- Fixed stop for the shoulder joint of a robot, hit from both sides if control fails.
- Datum: the joint's axis; x along the block's middle, z from the machined face it stands on.
- That face: an iron ear, 62 mm wide, out to 130 mm from the axis, with over 60 mm of iron behind it.
- Inside it: a reducer flange of 95 mm radius. Above: the arm's face, turning at z 42.
- Buffers: polyurethane, 36 mm across and 55 long, with M8 studs and axes at z 22. At first touch the middle of each lies 115 mm from the axis, 26.5° to either side of x, square to its radius. The one on +y is mounted on the block; the other comes with the arm.
- Load: 20 kN along either buffer.
- Shows a zero mark to the outside. 300 a year.

A buffer that is hit askew shears instead of squeezing, so each flank has to be square to its buffer. That makes the block a wedge with flanks at 26.5°, from 35 mm wide at the inner end to 70 mm. It reaches out to 134 mm from the axis and so overhangs the ear by 4 mm at the outer end and on either side. Cut off flush with the ear, its flanks would end 8 mm inside the buffers' outer edge, and a fifth of each buffer's face would have no steel against it.

It is milled from C45 bar in two set-ups on a five-axis mill. It starts at 97 mm radius, 2 mm off the reducer, and is 38 mm high, 4 mm under the arm.

Screws alone would have to hold 20 kN by friction. A key under the block, 20 x 38 mm and 8 mm deep, sits in a pocket of the ear instead; less its round corners and the screw holes it shears at 20,000 / 559 = 36 MPa. Its weak spot is the 20 mm end, which takes 20,000 x cos 26.5° = 17,900 N on the flat between its round corners. These are 3.5 mm, so the end bears 17,900 / (13 x 8) = 172 MPa, under the 250 MPa or so at which common ductile iron yields. A key 5 mm deep with 6.5 mm corners would shear little worse, at 20,000 / 534 = 37 MPa, but its end would bear 17,900 / (7 x 5) = 511 MPa, about twice that yield. Two M10 screws in 18 mm counterbores hold the block down against tipping. They stand 10 mm either side of the middle, which leaves 3.5 mm of steel between the key's end and a screw hole; at 12 mm it would be 1.5 mm. The ear's designer is asked for a pocket 8.5 mm deep with 3 mm corners, and for the M10 threads at the same 10 mm. The +y flank has an M8 thread for its buffer, and the outer face a drilled dimple as zero mark.

The part in FreeCAD (millimetres):

```python
"""J2 stop block."""

import math
import FreeCAD as App
import Part
from FreeCAD import Vector

PITCH = {3: 0.5, 4: 0.7, 5: 0.8, 6: 1, 8: 1.25, 10: 1.5, 12: 1.75}
CLEAR = {3: 3.4, 4: 4.5, 5: 5.5, 6: 6.6, 8: 9, 10: 11, 12: 13.5}
HEAD = {3: (5.5, 2.5), 4: (7, 3), 5: (8.5, 4), 6: (10, 5), 8: (13, 6), 10: (16, 8), 12: (18, 10)}  # ISO 4762: diameter, key


def polar(r, angle):
    return r * math.cos(math.radians(angle)), r * math.sin(math.radians(angle))


def revolved(points):
    """A solid about z from (radius, z) points."""
    corners = [Vector(r, 0, z) for r, z in points]
    face = Part.Face(Part.makePolygon(corners + corners[:1]))
    return face.revolve(Vector(0, 0, 0), Vector(0, 0, 1), 360)


def tapped(d, depth):
    """A blind thread is drilled three pitches deeper."""
    drill = round(d - PITCH[d] + 0.01, 1)
    drilled = depth + 3 * PITCH[d]
    return revolved([(0, 0), (d / 2, 0), (d / 2, -depth), (drill / 2, -depth), (drill / 2, -drilled), (0, -drilled - drill * 0.3)])


def zero_mark():
    """One of two dimples that stand in line across a joint at its zero. They find the right turn of the motor, and its encoder the rest."""
    d, depth, over = 3, 2, 1.5
    return revolved([(0, over), (d / 2, over), (d / 2, -depth), (0, -depth - d * 0.3)])


def round_corners(solid, radius):
    """Rounds the upright edges of a prism."""
    return solid.makeFillet(radius, [e for e in solid.Edges if e.BoundBox.ZLength > 1])


KEY_DEPTH = 8
KEY_CORNER = 3  # of the pocket; the key's own are 0.5 larger

# A steel wedge, keyed into a pocket of its casting, between two polyurethane buffers. It is drawn about the joint's axis, on +x.
# At first touch each buffer lies as a chord of radius r, splay degrees from the block's middle.
r = 115
splay = 26.5
buffer_length, buffer_stud = 55, 8
level = 22  # of the buffers' axes over the seat
inner, outer = 97, 134  # inner and outer radius of the block
half = 35  # the flanks run to the buffers' outer edge, past the ear
height = 38
middle, length, width = 110, 20, 38  # key: radius of its middle, length, width
screws = [(110, -10), (110, 10)]
screw = 10

# Each flank is square to the buffer that meets it.
back = buffer_length / 2
cos, sin = polar(1, splay)
side = [(inner, (inner * sin - back) / cos), ((half * cos + back) / sin, half), (outer, half)]
points = [Vector(x, -y, 0) for x, y in side] + [Vector(x, y, 0) for x, y in side[::-1]]
block = Part.Face(Part.makePolygon(points + points[:1])).extrude(Vector(0, 0, height))
block = round_corners(block, 1)

key = Part.makeBox(length, width, KEY_DEPTH, Vector(middle - length / 2, -width / 2, -KEY_DEPTH))
key = round_corners(key, KEY_CORNER + 0.5)
block = block.fuse(key).removeSplitter()

# screw holes, counterbored from the top
bore, bore_depth = HEAD[screw][0] + 2, screw + 1
through = height + KEY_DEPTH
hole = revolved([(0, 0), (bore / 2, 0), (bore / 2, -bore_depth), (CLEAR[screw] / 2, -bore_depth), (CLEAR[screw] / 2, -through), (0, -through)])
tools = [hole.translated(Vector(x, y, height)) for x, y in screws]

# zero mark on the outer face
rear = App.Placement(Vector(outer, 0, height - 6), App.Rotation(Vector(0, 1, 0), 90))
tools.append(zero_mark().transformed(rear.toMatrix()))

# the buffer for J2 going back sits on the block
foot = (App.Placement(Vector(0, 0, 0), App.Rotation(Vector(0, 0, 1), splay))
        * App.Placement(Vector(r, -buffer_length / 2, level), App.Rotation(Vector(1, 0, 0), -90)))
tools.append(tapped(buffer_stud, 1.5 * buffer_stud + 1).transformed(foot.toMatrix()))

for tool in tools:
    block = block.cut(tool)

result = block
Part.show(result)
```
